A small rotary table is cranked by a 35 mm handwheel, and the user needs something on the wheel to hold between thumb and forefinger.

- The wheel's rim is 7 mm thick, with an M5 thread right through it, 12 mm from the wheel's axis. The front face is flat out to 16.5 mm from that axis.
- Idle turning takes about 12 N. Cranking against 3 N m at the table adds 3 / (36 x 0.23) / 0.012 = 30 N, so allow 42 N at the middle of the grip.
- Nothing may stick out behind the rim.
- The grip must not work loose when cranked either way, or under the machine's vibration.
- No sharp edges for the fingers; expect oil and chips.
- 1,500 wheels a year, one grip on each.

At this size a fixed peg is enough; the fingers slip round it as the wheel turns. It is turned in one piece from free-cutting steel and blackened.

The grip is 8 mm in diameter and 20.5 mm long, with a 2 mm radius at its free end. Standing 12 mm from the wheel's axis, it reaches out to 16 mm, so its whole shoulder lands on the flat face.

The M5 stud is 7 mm long, the thickness of the rim, so it ends flush behind. A relief 3.8 mm in diameter and 1.5 mm long lets the thread finish before the shoulder, which can then pull up tight. That neck is the weakest section: 42 N at 11.75 mm gives 0.49 N m, or about 92 MPa, which the steel carries.

A round peg offers no flats for a spanner, so thread-locking compound keeps it from backing out.

The part in build123d (millimetres):

```python
"""Handle."""

from build123d import *

STUD_L, STUD_LEAD, RELIEF_D, RELIEF_W = 7, 0.6, 3.8, 1.5  # M5 stud
HANDLE_D = 8
HANDLE_L = 20.5
UP = (Align.CENTER, Align.CENTER, Align.MIN)
CUT = Mode.SUBTRACT


def rod(d, z0, z1, mode=Mode.ADD):
    with Locations((0, 0, z0)):
        Cylinder(d / 2, z1 - z0, align=UP, mode=mode)


def groove(d, z0, z1):
    rod(2 * d, z0, z1, CUT)
    rod(d, z0, z1)


def rims(builder, *circles):
    """The round edges about the z axis, by diameter and height."""
    return [e for e in builder.edges().filter_by(GeomType.CIRCLE)
            if any(abs(2 * e.radius - d) + (e.arc_center - Vector(0, 0, z)).length < 1e-3 for d, z in circles)]


d = HANDLE_D
length = HANDLE_L

with BuildPart() as grip:
    rod(d, 0, length)
    fillet(rims(grip, (d, length)), d / 4)
    rod(5, -STUD_L, 0)
    chamfer(rims(grip, (5, -STUD_L)), STUD_LEAD)
    groove(RELIEF_D, -RELIEF_W, 0)

result = grip.part
```
